A moving head's tubes and leads hang in a 14 mm loom, and this part holds the loom's fixed end under a roof rail. The rail is a 45 mm square profile with an 8 mm slot along the middle of its front face, which takes M5 slot nuts; the slot's centre line in that face is the datum. The loom's gland has an M25 thread 12 mm long and points straight down. Its seat must lie 107.5 mm below the datum and its axis 29 mm behind the front face. The gland measures 29 mm across flats and reaches 30 mm below its seat, and its 6 mm lock nut, 32 mm across flats, goes on from above. The loom moves on every machine cycle and may be tugged with 50 N. Use is indoors, five a year.

One strip with one bend reaches from the rail's face to the gland: 3 mm stainless steel, laser cut, with no finish to chip where the loom works. The flange lies on the rail's front face and runs down past it. The shelf then turns back under the rail, and its underside is the gland's seat.

The strip is 40 mm wide, so the lock nut's corners, 37 mm apart, stay on it. The 25.5 mm gland hole ends 12 mm from the bend, clear of the die, and the nut's corners stand 10.5 mm off the flange.

The loom pulls at the gland's mouth, 137.5 mm below the screws. A 50 N tug forwards, away from the rail, bends the flange most, where the two screw holes leave 29 mm of its width: 50 × 137.5/43.5 = 158 MPa, and 304 stainless steel yields at about 210 MPa. A tug downwards gives only 50 × 30.5/43.5 = 35 MPa. A tug along the rail tries to turn the bracket, so two M5 screws sit side by side, 20 mm apart: 50 × 137.5/20 = 344 N on each.

The part in CadQuery (millimetres):

```python
"""Loom bracket. +y points down, and +z back under the rail; the rail's front face lies on z = 3, and its slot's centre line at y = -100.5."""

import cadquery as cq

SIDES = (-1, 1)

CLEAR = {3: 3.4, 4: 4.5, 5: 5.5, 6: 6.6, 8: 9}  # ISO 273 medium
GRID = 45
HALF = GRID / 2
LEG_TOP = 995
RING_TOP = LEG_TOP + GRID
GUARD_H = 490
TOP = RING_TOP + GUARD_H
TOP_Z = TOP - HALF
BRACKET_T, BRACKET_R = 3, 4
LOOM_THREAD = 25
LOOM_BRACKET_W = 40
LOOM_Z = 1400
LOOM_SEAT = 25


def bent_strip(flange, shelf, width):
    """A flange along -y from the origin, a square bend toward +z, and a shelf; the flange's outer face lies on z = 0."""
    inner, outer = BRACKET_R, BRACKET_R + BRACKET_T
    return (
        cq.Workplane("YZ")
        .moveTo(-flange, 0)
        .lineTo(0, 0)
        .tangentArcPoint((outer, outer), relative=False)
        .lineTo(outer, outer + shelf)
        .lineTo(inner, outer + shelf)
        .lineTo(inner, outer)
        .tangentArcPoint((0, BRACKET_T), relative=False)
        .lineTo(-flange, BRACKET_T)
        .close()
        .extrude(width / 2, both=True)
    )


LOOM_BEND = LOOM_Z + BRACKET_R + BRACKET_T
LOOM_BRACKET = (TOP_Z + 12.5 - LOOM_BEND, LOOM_SEAT, [(side * LOOM_BRACKET_W / 4, LOOM_BEND - TOP_Z) for side in SIDES])


def loom_bracket(flange, seat, holes):
    outer = BRACKET_R + BRACKET_T
    return (
        bent_strip(flange, seat + LOOM_BRACKET_W / 2, LOOM_BRACKET_W)
        .copyWorkplane(cq.Workplane("XY", origin=(0, 0, BRACKET_T)))
        .pushPoints(holes)
        .hole(CLEAR[5], BRACKET_T)
        .copyWorkplane(cq.Workplane("ZX", origin=(0, outer, outer + seat)))
        .pushPoints([(0, 0)])
        .hole(LOOM_THREAD + 0.5, BRACKET_T)
    )


result = loom_bracket(*LOOM_BRACKET)
```
